A controller finds a slide's carriage by three fork-shaped light barriers fixed beside it, and this piece, riding on the carriage at 200 mm/s, blocks their beams. It is held by two M3 threads, 18 mm apart along the travel, in the carriage's side face. From that face, the forks begin 2.8 mm out and their 5 mm slots are centred 9.5 mm out. From the line of the threads, the fork tops lie 13.5 mm below and the slot floors 22.5 mm below. At each end of the travel, a limit barrier stands 16.5 mm beyond the carriage's middle. It must trip 1.5 mm later and stay blocked for another 4 mm. The yearly number is 40.

The forks stand between the carriage and their own slots, so the blade has to step over them. One strip of sheet does this with two bends. A leg lies on the carriage, a web passes 3.5 mm above the forks, and the tip drops 6.5 mm into the slots, 2.5 mm short of their floors.

The web puts the tip 9 mm out from the carriage. With 1.21 mm sheet, at least 1.7 mm stays free on either side in the slot.

The width follows from the limits: 2 × (16.5 - 1.5) = 30 mm. A blade that wide also keeps the beam blocked for the further 4 mm.

Stainless 304 needs no coating, which would thicken the tip. The blank and its two 3.4 mm holes are laser-cut, then folded on a brake at an inner radius equal to the sheet's thickness.

The model, in CadQuery:

```python
"""Flag. It lies on the carriage's face at z = 0, with z pointing out and y up; the line of the threads is at y = 10."""

import cadquery as cq

CLEAR = {3: 3.4, 4: 4.5, 5: 5.5, 6: 6.6, 8: 9}
STEEL_T = 1.21
FLAG_W = 30
FLAG_UP = 16
FLAG_DOWN = 10
FLAG_STEP = 9
FLAG_HOLES = [(-9, 10), (9, 10)]


t = STEEL_T
side = [(FLAG_UP, t), (t, t), (t, FLAG_STEP + t), (-FLAG_DOWN, FLAG_STEP + t), (-FLAG_DOWN, FLAG_STEP), (0, FLAG_STEP), (0, 0), (FLAG_UP, 0)]
flag = cq.Workplane("YZ").polyline(side).close().extrude(FLAG_W / 2, both=True)
for (y, z), radius in (((t, t), t), ((0, FLAG_STEP), t), ((0, 0), 2 * t), ((t, FLAG_STEP + t), 2 * t)):
    flag = flag.edges(cq.selectors.NearestToPointSelector((0, y, z))).fillet(radius)

holes = cq.Workplane("XY").pushPoints(FLAG_HOLES).circle(CLEAR[3] / 2).extrude(t)
flag = flag.cut(holes)

result = flag
```
